- Anchors two links of an air clamp to the front face of its aluminium barrel.
- Datum: on that face, midway between two M8 threads 48 apart. Each lies at the foot of a counterbore 11 across and 8.5 deep.
- The links' 8 mm pin lies 22 above the datum, parallel to the line of threads. It reaches 19 to each side.
- The links' inner faces are 22.1 apart. They pull almost straight up with 3,151 N in all.
- The cylinder's rod axis is 24 to one side. Round it stand a boss 33 across and 3.5 high, and an arm whose tail sweeps out to 14.5.
- The barrel is 62 wide along the line of threads.
- Screw heads are 13 across and 8 high.
- Coolant mist. We can't weld or cast. Make 3,000 a year.

With no welding or casting, this is one piece milled from C45 flat bar, 16 wide and 62 long, then nickel plated. A 22 mm wide lug fills the space between the links, and a foot runs out each side to a screw.

The feet are 9 thick. That puts the screw heads' tops at 17, just 1 mm under the pin's ends, so they can't be thicker. Each screw holds 1,576 N at 13 mm from the lug, which bends the foot with about 105 MPa.

Pilots 10.9 across and 2 long drop into the counterbores and place the pin without dowels. I shift the bar 1 mm away from the rod, so the lug's inner face stands 17 from the rod axis, clear of the arm's tail. A 45° conical relief opens the underside round the boss. The lug rises to 31, which leaves 5 mm over the pin hole.

The part in CadQuery (millimetres):

```python
"""Bracket."""

import cadquery as cq

EDGE_BREAK = 0.3
BODY_W = 62
BODY_L = 68.6
HOLE_PITCH = 48
SCREW_CLEAR = 9
CBORE_D = 11  # reamed H7
BOSS_D = 33
ARM_W = 22
PIVOT_H = 22  # pin C, and pin A when released, above the body
BRACKET_W = 16
BRACKET_OFFSET = 1  # its middle lies outboard of the screws and of pin C
BRACKET_CORNER = 4
FOOT_T = 9
LUG_H = 31
LUG_BEVEL = 3
BRACKET_RELIEF_D = 47  # a 45 degree cone about the rod, clear of the cover's boss
PILOT_D = CBORE_D - 0.1  # two pilots under the feet locate the bracket in the body's counterbores
PILOT_H = 2
PIN_HOLE = 8
# Measured from the middle of the barrel's rear face, z along the rod: pin A joins the arm to the rod, pin C holds the links in this bracket
PIN_A = cq.Vector(0, 0, BODY_L + PIVOT_H)
PIN_C = PIN_A + cq.Vector(HOLE_PITCH / 2, 0, 0)

foot = (
    cq.Workplane("XY")
    .center(BRACKET_OFFSET, 0)
    .rect(BRACKET_W, BODY_W)
    .extrude(FOOT_T)
    .edges("|Z and >X")
    .chamfer(BRACKET_CORNER)
)
lug = (
    cq.Workplane("XY")
    .center(BRACKET_OFFSET, 0)
    .rect(BRACKET_W, ARM_W)
    .extrude(LUG_H)
    .faces(">Z")
    .edges("<X")
    .chamfer(LUG_BEVEL)
)
relief = cq.Solid.makeCone(
    BRACKET_RELIEF_D / 2,
    BOSS_D / 2,
    (BRACKET_RELIEF_D - BOSS_D) / 2,
    pnt=cq.Vector(-PIN_C.x, 0, 0),
)

screws = cq.Workplane("XY", origin=(0, 0, -PILOT_H)).pushPoints(
    [(0, -HOLE_PITCH / 2), (0, HOLE_PITCH / 2)]
)
pilots = screws.circle(PILOT_D / 2).extrude(PILOT_H)
screw_holes = screws.circle(SCREW_CLEAR / 2).extrude(PILOT_H + FOOT_T)
pin_hole = (
    cq.Workplane("XZ", origin=(0, 0, PIVOT_H))
    .circle(PIN_HOLE / 2)
    .extrude(ARM_W, both=True)
)

bracket = foot.union(lug).cut(relief).union(pilots).cut(screw_holes)
bracket = (
    bracket.faces("<Z")
    .edges(cq.selectors.RadiusNthSelector(-1))
    .chamfer(EDGE_BREAK)
)
bracket = (
    bracket.cut(pin_hole)
    .edges("%CIRCLE")
    .filter(lambda e: abs(2 * e.radius() - PIN_HOLE) < 0.001)
    .chamfer(EDGE_BREAK)
)

result = bracket
```
